- Covers the left flank of a knee-high outdoor delivery robot. Rain, sun, pushes by hand. 50 a year.
- Datum: floor midway between the middle wheels; (x forward, z up), mm.
- Outer face: 242 from the centre line at (10, 235), crowned 2750 lengthwise and 780 upright, rounding into the roof.
- Nose shell ahead: seam at x 62 up to z 252, then x 28, rising from (28, 357) through (135, 399) to (225, 463). Tail shell behind x −369. Hump above z 419 as far forward as x −301, then above a line to (−152, 507). Roof trim laps the upper edge from outside, and reaches out to y 187 at x −172 and y 200 at x 240.
- Display 190 × 116 behind it, centred on (−135, 305). A trim frame outside covers the area between the rounded corners (−358, 217), (78, 248), (38, 384), (−160, 398) and (−352, 397), except for its own opening at x −232 to −38, z 266 to 360.
- Frame posts, 20 diameter, meet its inside at (−225, 210), (−5, 210), (−135, 377).
- Sensor pod outside: 3.5 screws at (−165, 199) and (−114, 199); its lead's plug passes 14 at (−135, 204).
- Swinging axles rise to (−2, 139), 28 thick, and (−239, 134), 17 thick.

The shell closes the flank and carries little more than a small pod and some trim, so it needs a smooth curve more than strength. At 50 a year I vacuum form it from ABS on a cheap mould, rout it and paint it. The wall is 3 mm. The whole curve opens toward the side, so it leaves the mould without undercuts.

The edges follow the neighbouring shells with a gap of about 0.8 mm for sealant, or 4 mm at the step behind the trim frame, and the upper edge ends under the roof trim. The opening for the display is 210 × 116 mm with 10 mm corners. Its routed edge disappears behind the trim frame. There are no flanges for the posts: their ends are bonded to the plain inner face.

Two 4 mm holes take the pod's screws, and one of 14 mm passes the plug. The sill lies at z 137, where the raised axles would strike it. I cut reliefs there of 34 and 24 mm diameter, which leave 3 and 3.5 mm round the axles.

CAD program (build123d, mm):

```python
"""Left shell."""

import functools
import math
from build123d import *

NOSE, NOSE_Z, NOSE_CROWN_PLAN, NOSE_CROWN_SIDE = 325, 200, 700, 680
TAIL, TAIL_CROWN_PLAN, TAIL_CROWN_SIDE = -405, 900, 2500
WAIST, WAIST_X, WAIST_Z, FLANK_CROWN_PLAN, FLANK_CROWN_END = 242, 10, 235, 2750, 780
ROOF, ROOF_X, ROOF_CROWN_SIDE, ROOF_CROWN_END = 526, -260, 3600, 1100
HUMP, HUMP_X, HUMP_RUN = 18, -160, 110
SHOULDER_BLEND, CORNER_BLEND = 60, 100
SKIN_CENTRE, SKIN_RAYS, SKIN_RINGS = (-35, 0, 120), 104, 36
WALL = 3
SEAM = 0.8
SHELL = (-WALL, 0)  # each layer from inside to outside, measured from the skin
SILL_Z = 137
FRONT_SEAM_X = 62
REAR_SEAM_X = -368
HUMP_SEAM_Z = 419
SHOULDER_SEAM = [(28, 357), (135, 399, 500), (225, 463)]
SEAM_STEP_Z = 252
HUMP_SEAM = [(-301, HUMP_SEAM_Z), (-152, 507)]
SHOULDER_EDGE = [(208, 452), (180, 465, 100), (30, 492, 1500), (-142, 497.5, 20), (-157, 503)]  # under the roof trim
SIDE_OPENING = (-240, -30, 250, 366, 10)
POD_SCREWS = [(-165, 199), (-114, 199)]
POD_SCANNER = (-135, 258)
POD_LEAD_Z = 204
PLUG_HOLE = 14
WHEEL_R = 105
AXLE_PITCH = 240
BOGIE_X = -130
PIVOT_Z = 115
FULL_BUMP, CARRIER_RELIEF, AXLE_RELIEF = 15, 34, 24  # a beam's swing when a jolt squeezes its buffer, and the diameters that clear it in the shells' sills
CUT = Mode.SUBTRACT


def outline(corners):
    """A face from corners (u, v) or (u, v, radius)."""
    ring = corners if sum(a[0] * b[1] - a[1] * b[0] for a, b in zip(corners, [*corners[1:], corners[0]])) > 0 else corners[::-1]
    runs = []
    for before, here, after in zip([ring[-1], *ring], ring, [*ring[1:], ring[0]]):
        p = Vector(*here[:2])
        if len(here) == 2:
            runs.append([p])
            continue
        a, b = (Vector(*before[:2]) - p).normalized(), (Vector(*after[:2]) - p).normalized()
        half = math.radians(a.get_angle(b)) / 2
        back = here[2] / math.tan(half)
        runs.append([p + a * back, p + (a + b).normalized() * (here[2] / math.sin(half) - here[2]), p + b * back])
    with BuildSketch() as sketch:
        with BuildLine():
            for run, following in zip(runs, [*runs[1:], runs[0]]):
                if len(run) == 3:
                    ThreePointArc(*run)
                Line(run[-1], following[0])
        make_face()
    return sketch.sketch


def panel(u0, u1, v0, v1, radius=0):
    return outline([(u, v, radius)[: 3 if radius else 2] for u, v in ((u0, v0), (u1, v0), (u1, v1), (u0, v1))])


def blend(a, b, width):
    return max(a, b) + (max(width - abs(a - b), 0) / width) ** 3 * width / 6


def skin_level(x, y, z):
    """Zero on the skin, negative inside it."""
    rise = min(max((HUMP_X - x) / HUMP_RUN, 0), 1)
    nose = x - NOSE + (y**2 / NOSE_CROWN_PLAN + (z - NOSE_Z) ** 2 / NOSE_CROWN_SIDE) / 2
    tail = TAIL - x + (y**2 / TAIL_CROWN_PLAN + (z - WAIST_Z) ** 2 / TAIL_CROWN_SIDE) / 2
    side = abs(y) - WAIST + ((x - WAIST_X) ** 2 / FLANK_CROWN_PLAN + (z - WAIST_Z) ** 2 / FLANK_CROWN_END) / 2
    roof = z - ROOF + ((x - ROOF_X) ** 2 / ROOF_CROWN_SIDE + y**2 / ROOF_CROWN_END) / 2 - HUMP * rise**2 * (3 - 2 * rise)
    return blend(blend(blend(side, roof, SHOULDER_BLEND), nose, CORNER_BLEND), tail, CORNER_BLEND)


def skin_slope(x, y, z, step=0.01):
    level = skin_level(x, y, z)
    return level, [(v - level) / step for v in (skin_level(x + step, y, z), skin_level(x, y + step, z), skin_level(x, y, z + step))]


def on_skin(start, way, proud=0):
    """Where a line from inside the body stands so far proud of the skin."""
    near, far = 0, 700 / math.hypot(*way)
    for _ in range(21):
        middle = (near + far) / 2
        point = [s + middle * w for s, w in zip(start, way)]
        level, slope = skin_slope(*point)
        near, far = (middle, far) if level < proud * math.hypot(*slope) else (near, middle)
    return Vector(*point)


def skin_normal(point):
    return Vector(*skin_slope(*point)[1]).normalized()


def closed_curve(points):
    return Wire([Edge.make_spline(points, periodic=True, parameters=list(range(len(points) + 1)))])


def rays(rise):
    reach = (NOSE - TAIL) / 2 * math.cos(rise), WAIST * math.cos(rise), (ROOF - SKIN_CENTRE[2]) * math.sin(rise)
    return [(-reach[0] * math.cos(turn), -reach[1] * math.sin(turn), reach[2]) for turn in (math.tau * k / SKIN_RAYS for k in range(SKIN_RAYS))]


@functools.cache
def skin(proud):
    """The whole body as one solid, lofted through rings from the sill to the middle of the roof."""
    centre = (*SKIN_CENTRE[:2], SKIN_CENTRE[2] + proud / 10)
    rings = [[on_skin(centre, way, proud) for way in rays(math.radians(89.7 * k / SKIN_RINGS))] for k in range(SKIN_RINGS + 1)]
    crest = on_skin(centre, (0, 0, 1), proud)
    rings[-1] = [p.project_to_plane(Plane(crest, z_dir=skin_normal(crest))) for p in rings[-1]]
    return Solid.make_loft([closed_curve(ring) for ring in rings])


def cover(layer, view, shape, depth=500):
    """The part of a layer of the skin that lies within a shape, seen square to a plane."""
    with BuildPart() as piece:
        with BuildSketch(view):
            add(shape)
        extrude(amount=depth)
        add(skin(layer[1]), mode=Mode.INTERSECT)
        add(skin(layer[0]), mode=CUT)
    return piece.part


SIDE_SHELL = [(REAR_SEAM_X, SILL_Z), (FRONT_SEAM_X - SEAM, SILL_Z), (FRONT_SEAM_X - SEAM, SEAM_STEP_Z - 4), (SHOULDER_SEAM[0][0] - SEAM, SEAM_STEP_Z - 4, 5.5), *((x - SEAM, z + SEAM / 2, *r) for x, z, *r in SHOULDER_SEAM[:2]), *SHOULDER_EDGE, (HUMP_SEAM[0][0], HUMP_SEAM_Z - SEAM), (REAR_SEAM_X, HUMP_SEAM_Z - SEAM)]


def raised_axle(pivot, reach):
    """An axle's place in side view at full bump."""
    return Pos(pivot, PIVOT_Z) * Rot(0, 0, math.copysign(FULL_BUMP, reach)) * Pos(reach, AXLE_DROP)


def side_outline():
    with BuildSketch() as shape:
        add(outline(SIDE_SHELL))
        for reach, relief in zip(BOGIE_AXLES, (CARRIER_RELIEF, AXLE_RELIEF)):  # room for the raised axles
            with Locations(raised_axle(BOGIE_X, reach)):
                Circle(relief / 2, mode=CUT)
    return shape.sketch


@functools.cache
def make_right_shell():
    with BuildPart() as shell:
        with BuildSketch(mode=Mode.PRIVATE) as shape:
            add(side_outline())
            add(panel(*SIDE_OPENING), mode=CUT)
            with Locations(*POD_SCREWS):
                Circle(2, mode=CUT)
            with Locations((POD_SCANNER[0], POD_LEAD_Z)):  # the scanner's lead
                Circle(PLUG_HOLE / 2, mode=CUT)
        add(cover(SHELL, Plane.XZ, shape.sketch))
    return shell.part


AXLE_DROP = WHEEL_R - PIVOT_Z
BOGIE_AXLES = (-BOGIE_X, -AXLE_PITCH - BOGIE_X)
shape = make_right_shell()

with BuildPart() as piece:
    add(shape.mirror(Plane.XZ))

result = piece.part
```
